A charge lamp sits on a circuit board inside the sealed housing of a pool vacuum, and the user must see it from outside. Design the piece that brings the light through the wall.

Datum is the wall's outer face. The wall is 2.5 mm thick with a 3.1 mm hole. Inside, potting resin will be poured round your part up to 4.3 mm from the datum, in a well whose rim stands at 4.5 mm. The board's face is at 7 mm.

The pool presses from outside with 0.03 MPa at 3 m. The part is put in from outside and bonded before potting, and it must not drop through. Clear view matters more than brightness. It sees sun and chlorinated water. We use one in each vacuum, 50,000 a year.

A headed pin in clear PC, moulded in one shot, does this without a lens or a gasket. Order a UV-stabilised grade, since plain PC yellows in the sun.

The stem is 3 mm across, for an easy fit in the 3.1 mm hole, and tapers by 0.12 mm so that it leaves the mould. It is 5 mm long. That takes it through the wall and the resin and leaves 0.7 mm standing clear, so the potting does not cover the end that collects the light. The board is still 2 mm away.

The head is 5.6 mm across at the wall and 1.2 mm thick. It stops the pin from falling through and gives the bond a flat ring outside the hole. At 3 m the water presses it onto the wall with about 0.7 N (0.03 MPa × π × 2.8²), so depth helps the joint. The head narrows to 4.8 mm at its face.

The model, in FreeCAD:

```python
"""Light pipe."""

import FreeCAD as App
import Part
from FreeCAD import Vector

LAMP_D = 3

flange = Part.makeCone(2.4, 2.8, 1.2, Vector(0, 0, -1.2))
stem = Part.makeCone(LAMP_D / 2, LAMP_D / 2 - 0.06, 5)
pipe = flange.fuse(stem).removeSplitter()

result = pipe
Part.show(result)
```
